Eight posts hold the two deck plates of a small drone 50 mm apart. We need 160 posts a year, all alike.

Each end is fixed by an M3 × 6 screw through a plate 1.2 mm thick. A nylon bracket that holds the drone's arms is bored to suit the post and glued on over its length; it has room for a post up to 6 mm across.

At full thrust a post takes 22 N sideways at each end, in opposite directions, and about 7 N along its axis. The length decides whether the plates lie flat, so the end faces must be square. Weight matters, and the posts stay dry.

Round bar, faced to 50 mm and tapped M3 at both ends, is all this needs. I choose 6061-T6 aluminium, 5 mm across. That leaves 1 mm of metal round the thread; a 4 mm bar would leave half a millimetre. The bar keeps its drawn diameter, and the glued bracket steadies it along its length.

The screws reach 4.8 mm into the post. The thread is 7 mm deep and the 2.5 mm drill goes to 9.5 mm, so a screw clamps the plate before it runs out of thread and the tap has room for its tip. The middle 31 mm stays solid.

Both ends are turned square on the lathe and their edges broken by 0.2 mm, so no burr lifts a plate.

The model, in build123d:

```python
"""Standoff."""

from build123d import *

UP = (Align.CENTER, Align.CENTER, Align.MIN)
CUT = Mode.SUBTRACT
EDGE = 0.2
M3_CORE = 2.5
FRAME_H = 50
STANDOFF_D = 5
STANDOFF_THREAD = 7
STANDOFF_DRILL = 9.5


def facing(point, way):
    """A place whose z axis points that way."""
    return Location(Plane(point, z_dir=way))


with BuildPart() as standoff:
    Cylinder(STANDOFF_D / 2, FRAME_H, align=UP)
    chamfer(standoff.edges().filter_by(GeomType.CIRCLE), EDGE)
    with Locations(facing((0, 0, 0), (0, 0, 1)), facing((0, 0, FRAME_H), (0, 0, -1))):
        Cylinder(1.5, STANDOFF_THREAD, align=UP, mode=CUT)
        Cylinder(M3_CORE / 2, STANDOFF_DRILL, align=UP, mode=CUT)

result = standoff.part
```
